- Carries the upright drive of an underwater mixer on top of three radial arms.
- Datum: the drive's axis, at the arms' top faces.
- Arms: 152.4 mm wide, 120° apart, starting 230 mm from the axis.
- Walls: three, 9.5 mm thick, close the gaps between the arms and are welded under the part. Their tops are level with the arms', their outer faces 252 mm from the axis.
- Drive: a 410 mm flange with eight 13.5 mm holes on a 360 mm circle. Its bolts come from above and reach 17 mm below the flange. Under the flange is a pilot, 289.5 mm across and 10 mm long.
- A 280 mm coupling disc on the drive must pass through from below when the drive is lifted out.
- Three brackets, each 38 mm wide, stand on the part above the arms, 322 mm from the axis.
- Loads: 6 kN down and 2,500 N m of torque at the peak.
- Submerged in sewage; air must not collect beneath it.
- 40 a year.

Flatness and a true pilot matter more here than strength. The 6 kN, carried some 50 mm inboard of the arms, stresses the plate in bending to only about 11 MPa at the arms' ends. Torque puts 2,500 / (0.18 × 8) = 1.7 kN on each bolt.

I laser-cut it from 19 mm S355. Three 152 mm edges end over the arms, 372 mm out, so that the brackets have a footing. Straight edges join them.

Welding warps the plate, so the functional faces come afterwards. A 416 mm face is milled 2 mm deep, and the 290 mm hole is bored with it. That hole centres the pilot and passes the coupling disc with 5 mm all round.

The eight M12 threads go through the remaining 17 mm, which the bolts fill. Three 8.5 mm holes, 226 mm from the axis and between the arms, let trapped air out. They lie outside the drive's flange.

The part in FreeCAD (millimetres):

```python
"""Drive seat."""

import math
import FreeCAD as App
import Part
from FreeCAD import Vector


def sin(a):
    return math.sin(math.radians(a))


def cos(a):
    return math.cos(math.radians(a))


def polar(r, a):
    return r * cos(a), r * sin(a)


def circle_of(n, r, first=0.0):
    return [polar(r, first + 360 * k / n) for k in range(n)]


PLATE_19 = 19.05
LEAD_IN = 0.8
EDGE_BREAK = 0.4
ARM_ANGLES = (-90, 30, 150)
TUBE_W = 152.4
SEAT_R, SEAT_PILOT = 372, 290  # the drive lifts out with its coupling flange
SEAT_FACE_D, SEAT_SINK = 416, 2  # face, pilot and threads are cut in the welded cage
SEAT_BOLTS = circle_of(8, 180, 22.5)
SEAT_VENTS, SEAT_VENT_D = circle_of(3, 226, 90), 8.5  # let the air out from under the seat, and take its clamping screws on the mill


def seat(d, depth, lead_in=LEAD_IN):
    """A bore, down from z = 0, with its lead-in."""
    bore = Part.makeCylinder(d / 2, depth, Vector(0, 0, -depth))
    return bore.fuse(Part.makeCone(d / 2, d / 2 + lead_in, lead_in, Vector(0, 0, -lead_in)))


def spun(points, angle):
    return [(x * cos(angle) - y * sin(angle), x * sin(angle) + y * cos(angle)) for x, y in points]


def seat_plan():
    points = [Vector(x, y, 0) for a in ARM_ANGLES
              for x, y in spun([(SEAT_R, -TUBE_W / 2), (SEAT_R, TUBE_W / 2)], a)]
    return Part.Face(Part.makePolygon(points + points[:1]))


part = seat_plan().extrude(Vector(0, 0, PLATE_19))
rim = [e for e in part.Edges if e.BoundBox.ZMin > PLATE_19 - 0.01]
part = part.makeChamfer(EDGE_BREAK, rim)

part = part.cut(Part.makeCylinder(SEAT_FACE_D / 2, SEAT_SINK, Vector(0, 0, PLATE_19 - SEAT_SINK)))
part = part.cut(seat(SEAT_PILOT, PLATE_19).translated(Vector(0, 0, PLATE_19 - SEAT_SINK)))

for x, y in SEAT_BOLTS:
    part = part.cut(Part.makeCylinder(12 / 2, PLATE_19 + 2, Vector(x, y, -1)))
for x, y in SEAT_VENTS:
    part = part.cut(Part.makeCylinder(SEAT_VENT_D / 2, PLATE_19 + 2, Vector(x, y, -1)))

result = part.removeSplitter()
Part.show(result)
```
